This part surrounds the motor of a rotary axis in a milling head, and carries the torque of motor and brake to the axis's bearing disc. The disc has a seat 344.04 mm across and 4 mm deep, with twelve holes for M8 screws on a 327 mm circle. A cap lies 215 mm from the floor of that seat. It has a spigot 310.06 mm across and 4 mm long, and twelve M8 holes on the same circle. Between them stands a stator 310 mm across and 200 mm long. The brake can put 4,000 N m through the part, and both ends must stay concentric. The surrounding casting leaves a 348 mm bore. The need is 24 a year.

Both neighbours centre on this part, so it is a plain ring, turned from C45 and ground.

- The outside is 344 mm, which gives 0.04 mm play in the disc's seat and 2 mm all round in the casting.
- The bore is 310.1 mm. It takes the stator with 0.1 mm play and the cap's spigot with 0.04 mm.
- The length is 215 mm, from the seat's floor to the cap.

The wall is then 17 mm thick. The M8 threads on the 327 mm circle run down its middle, with about 4.5 mm of steel on either side. They are 24 mm deep at the disc and 22 mm at the cap.

Twelve M8 screws at about 17 kN hold 12 x 17 x 0.15 x 0.1635 = 5.0 kN m by friction, against the brake's 4.0. Edges are bevelled by 1 mm to lead the parts in.

The part in CadQuery (millimetres):

```python
"""Motor jacket. z counts from the drive's output face: the floor of the disc's seat is at z = 85, and the cap at z = 300."""

import cadquery as cq

DISC_Z = 30
DISC_T = 59
DISC_BACK = DISC_Z + DISC_T
JACKET_D = 344
JACKET_PCD = 327
JACKET_END = 300
STATOR_D = 310
SPIGOT = 4
JACKET_LOW = DISC_BACK - SPIGOT
RING_SCREWS = 12


def collar(bore, d, z0, z1, edge=0.5):
    """A plain ring with broken edges."""
    return (
        cq.Workplane("XY", origin=(0, 0, z0))
        .circle(d / 2)
        .circle(bore / 2)
        .extrude(z1 - z0)
        .edges("%CIRCLE")
        .chamfer(edge)
    )


JACKET_BORE = STATOR_D + 0.1


def make_motor_jacket():
    # A tapped hole is drawn at its thread's diameter.
    return (
        collar(JACKET_BORE, JACKET_D, JACKET_LOW, JACKET_END, 1)
        .faces("<Z")
        .workplane(origin=(0, 0, JACKET_LOW))
        .polarArray(JACKET_PCD / 2, 0, 360, RING_SCREWS)
        .hole(8, 24)
        .faces(">Z")
        .workplane(origin=(0, 0, JACKET_END))
        .polarArray(JACKET_PCD / 2, 0, 360, RING_SCREWS)
        .hole(8, 22)
    )


result = make_motor_jacket()
```
